- Target on the floor that trips an inductive switch on a rail-travelling portal, to slow it or stop it.
- Datum: rail centreline and floor. The switch's 40 x 40 face passes 90 mm up, between 85 and 125 mm inboard of the rail's centre. It wants a full metal target about 10 mm below it.
- The rail's foot reaches 87.5 mm inboard and 32 mm up. The floor is free from there to 350 mm inboard.
- The portal passes at 131 mm/s. The switch must stay made for 230 mm after its centre crosses the target's edge.
- The trip point must be adjustable by 20 mm either way on two M10 floor anchors.
- Dusty furnace hall; no load.
- 24 a year.

The target has to reach toward the rail while its anchors need open floor, so the section is a Z: the foot points away from the rail and the top reaches back over the rail's foot. It is laser cut from 5 mm S235 and bent twice, which needs no special tool.

The height is 80, leaving the 10 mm gap. The top is 76 wide; after the 13 mm outer bend radius, 63 mm is flat, enough for the 40 mm switch face with over 10 mm to spare on each side.

The length is 300. The switch needs 230 mm of travel, half its own width (20) and 20 of adjustment, 270 in all. Two slots, 200 apart and 11 wide, run along the track and give the 20 mm either way.

The model, in CadQuery:

```python
"""Floor cam. Its flat top is a full target for the switch 10 above it; the slots set where the portal slows down or stops.

The origin is on the floor, 150 inboard of the rail's centre; +X points to the rail, and Y runs along it."""

import cadquery as cq

CLEAR = {5: 5.5, 6: 6.6, 8: 9, 10: 11, 12: 13.5, 16: 17.5, 20: 22, 24: 26}  # ISO 273 medium
CAM, CAM_L, CAM_FOOT, CAM_R = (76, 80, 5), 300, 80, 8  # a Z section: top, height, thickness
CAM_HOLES = 200
CAM_GAUGE = 48
CAM_SETTING = 40
BOTH = (-1, 1)

top, height, t = CAM
part = (
    cq.Workplane("XZ")
    .polyline([(-CAM_FOOT, 0), (t, 0), (t, height - t), (top, height - t), (top, height), (0, height), (0, t), (-CAM_FOOT, t)])
    .close()
    .extrude(CAM_L / 2, both=True)
)
for x, z, r in ((0, t, CAM_R), (t, 0, CAM_R + t), (t, height - t, CAM_R), (0, height, CAM_R + t)):
    part = part.edges(cq.selectors.NearestToPointSelector((x, 0, z))).fillet(r)

slots = (
    cq.Workplane("XY")
    .pushPoints([(-CAM_GAUGE, s * CAM_HOLES / 2) for s in BOTH])
    .slot2D(CAM_SETTING + CLEAR[10], CLEAR[10], 90)
    .extrude(t)
)

result = part.cut(slots)
```
